- It guides the rod of a small air cylinder and backs up the rod's seal.
- Rod: 12.66 mm, stainless steel, 8 mm stroke at 80 mm/s.
- Housing: aluminium, 19.00 mm bore, 7.5 mm deep, open at the bottom. Nothing may stand out there, as cranks swing just below.
- The seal rests on the upper end and pushes the bush toward the open side with 79 N.
- Side load: up to 610 N, if one jaw of the gripper jams.
- 5 to 80 °C, greased at assembly, 600 a year.

There is no shoulder under this bush and no room for a clip, so its press fit must hold it against the seal. The outside is turned to 19.05 mm. Even at 0.02 mm tight the seat presses with about 20 MPa, and at a friction of 0.1 it holds 20 × π × 19 × 6.9 × 0.1 = 820 N. Heat loosens the aluminium by a further 0.007 mm at 80 °C, which still leaves several times the 79 N.

Phosphor bronze runs well on a stainless rod with grease. The bush uses the full 7.5 mm of depth, and the side load presses on it with 610 / (12.7 × 7.2) = 6.7 MPa.

Pressing closes the bore by about 0.02 mm. It is therefore turned to 12.72 mm, for 0.04 mm of play on the rod. Seat and bore are cut in one chucking. The upper outside edge has a 0.3 mm lead-in, and the bore has one at the bottom, where the rod enters.

The part in FreeCAD (millimetres):

```python
"""Rod bush. Guides the rod and backs its seal"""

import FreeCAD as App
import Part
from FreeCAD import Vector

EDGE = 0.3  # broken edges and lead-ins
ROD_BUSH_OD, ROD_BUSH_PRESS, ROD_BUSH_BORE, ROD_BUSH_L = 19, 0.05, 12.72, 7.5  # the bore closes 0.02 as the bush is pressed in

bush = Part.makeCylinder((ROD_BUSH_OD + ROD_BUSH_PRESS) / 2, ROD_BUSH_L)
top_edges = [e for e in bush.Edges if e.CenterOfMass.z > ROD_BUSH_L - 0.01]
bush = bush.makeChamfer(EDGE, top_edges)
bush = bush.cut(Part.makeCylinder(ROD_BUSH_BORE / 2, ROD_BUSH_L))
bush = bush.cut(Part.makeCone(ROD_BUSH_BORE / 2 + EDGE, ROD_BUSH_BORE / 2, EDGE))

result = bush
Part.show(result)
```
